- Gives thread to two M8 bolts that hold a robot's column against the side of its base. The wall between them is aluminium, 5 mm thick, and too thin to tap.
- Bolts: 90 mm apart on a level line. They reach 10 mm past the wall's inner face.
- Pull from outside loads: up to 1.7 kN a bolt, besides the tightening force.
- Free wall inside, measured from the bolt line: 10 mm up, where a flange begins with a 1.5 mm corner radius, and 10 mm down, where the stud of a foot ends, 5 mm from the wall. A cross member's end stands 9 mm from the wall.
- The inside of the base can't be reached with a spanner once the column is on, so the thread must wait in its place.
- Dry, indoors. 800 a year.

Loose nuts would need holding from inside, so both threads go into one bar that is fixed before the column arrives.

- **Stock:** mild steel flat, 16 x 8 mm, sawn to 110 mm, drilled, tapped, tumbled and zinc-plated. Only the ends are cut; the faces stay as rolled.
- **Thickness:** 8 mm gives an M8 thread one diameter of length. It leaves 1 mm to the cross member, and the bolt comes through by 2 mm.
- **Height:** 16 mm, 8 each way from the bolt line, inside the free strip of wall.
- **Length:** 110 mm leaves 10 mm of steel beyond each M8 centre.
- **Holding it:** two M4 threads, 48 mm apart between the large ones, take countersunk screws from outside. Their heads lie flush under the column. They only carry the bar, since the M8 bolts clamp it to the wall.

The part in CadQuery (millimetres):

```python
"""Nut bar, lying on the face that meets the wall: x runs along the bolt line, and y is the bar's height."""

import cadquery as cq

SIDES = (1, -1)

COLUMN_BOLT_Y = 45
NUT_BAR, NUT_BAR_SCREW_Y = (110, 16, 8), 24  # screwed to the side member
NUT_BAR_HOLES = [(m, [(s * y, 0) for s in SIDES]) for m, y in ((8, COLUMN_BOLT_Y), (4, NUT_BAR_SCREW_Y))]

bar = cq.Workplane("XY").box(*NUT_BAR, centered=(True, True, False))
for m, places in NUT_BAR_HOLES:
    bar = bar.faces(">Z").workplane(origin=(0, 0, 0)).pushPoints(places).hole(m)

result = bar
```
